An actuator turns a robot's hollow forearm shaft in line, and a 4 mm cable must get from outside into that shaft between the two. Count z along the axis from the shaft's end. The shaft's last 12 mm are 22.5 mm across with two flats 19.9 mm apart. The actuator's output face lies at z = 19, with four M3 threads on a 13.5 mm circle; round it, on a 20 mm seat and 2 mm deeper, lies the inner ring of its bearing, 23.5 mm across outside, which this part must clamp. Peak torque is 10 N m, in both directions and without play. Once all is assembled, a key reaches the part only from the side, through a 2.8 mm hole in the housing at z = −6.5. The cable lies in a coil round the part that tightens to a radius of 21 mm at the cable's middle, and enters through a rubber bush for a 12 mm hole. Sixty a year.

The part is a cup: a 4 mm floor screwed to the actuator, and a socket, 22.6 × 20 mm, over the shaft's flats. It is turned from 6061 and the socket milled. At 34 mm outside it stays 2 mm clear of the cable in the tightest coil.

The flats are held over 11.5 mm. Their edges see 10,000 / (2 × 5.25² × 11.5 / 3) = 47 MPa, which 6061 bears easily. The 0.1 mm of play that lets the socket slide on is taken up by an M4 set screw at z = −6.5, in line with the key's hole, in the wall facing a flat, where it is 7 mm thick.

The cable's 12 mm window is centred at z = 7.5. It lies wholly between the shaft's end and the floor, so the cable turns into the bore without touching either. Round the output a lip 2 mm high, 23 mm across outside, fits the 20 mm seat; it centres the part and clamps the bearing's inner ring when the four screws are tightened.

The part in CadQuery (millimetres):

```python
"""Roll coupling. Centres on the forearm shaft's end and slides over its flats, where a set screw takes up the play; the cable enters the shaft through its window. Here the shaft's end lies at z = 83, and the actuator's output face at z = 102"""

import math
import cadquery as cq

LEAD = 0.5  # lead-in chamfer
CLEAR = {2: 2.4, 2.5: 2.9, 3: 3.4, 4: 4.5, 5: 5.5, 6: 6.6, 8: 9}
BEARING, BOLT, OUTPUT_CIRCLE = (20, 31, 5), 3, 13.5
OUTPUT_Z = 3
BEARING_Z = -4
RACE_Z = BEARING_Z + 5 - 0.02  # what is bolted to the output has a lip, which centres it and nips the bearing's inner ring
STUB_Z = 71
J5_FACE, COUPLING_D, COUPLING_FLOOR, COUPLING_SOCKET = 105, 34, 4, (22.6, 20)  # J5_FACE is the z of the actuator's mounting face
COUPLING_SCREW_Z, COUPLING_WINDOW_Z, COUPLING_WINDOW = 76.5, 90.5, 12


def inner_ring_d(bearing):
    return round(bearing[0] + 0.32 * (bearing[1] - bearing[0]), 1)


def race_lip(bearing, play=0.02):
    """Inner and outer radius of the lip on what is bolted to an actuator's output."""
    return (bearing[0] + play) / 2, math.floor(inner_ring_d(bearing)) / 2


COUPLING_Z = (STUB_Z + 0.5, J5_FACE - OUTPUT_Z)

low, top = COUPLING_Z
seat, race = race_lip(BEARING)

body = (
    cq.Workplane("XY", origin=(0, 0, low))
    .circle(COUPLING_D / 2)
    .extrude(top - low)
    .edges("%CIRCLE")
    .chamfer(LEAD)
)
lip = (
    cq.Workplane("XY", origin=(0, 0, top))
    .circle(race)
    .circle(seat)
    .extrude(J5_FACE - RACE_Z - top)
    .faces(">Z")
    .edges(cq.selectors.RadiusNthSelector(0))
    .chamfer(0.2)
)
socket = (
    cq.Workplane("XY", origin=(0, 0, low))
    .rect(*COUPLING_SOCKET)
    .extrude(top - COUPLING_FLOOR - low)
    .edges("|Z")
    .fillet(5.5)
)
window = (
    cq.Workplane("YZ", origin=(COUPLING_D / 2, 0, COUPLING_WINDOW_Z))
    .circle(COUPLING_WINDOW / 2)
    .extrude(-10)
)
screw = (
    cq.Workplane("XZ", origin=(0, -COUPLING_D / 2, COUPLING_SCREW_Z))
    .circle(4 / 2)
    .extrude(-10)
)
bolts = (
    cq.Workplane("XY", origin=(0, 0, top - COUPLING_FLOOR))
    .polarArray(OUTPUT_CIRCLE / 2, 45, 360, 4)
    .circle(CLEAR[BOLT] / 2)
    .extrude(COUPLING_FLOOR)
)

result = body.union(lip).cut(socket).cut(window).cut(screw).cut(bolts)
```
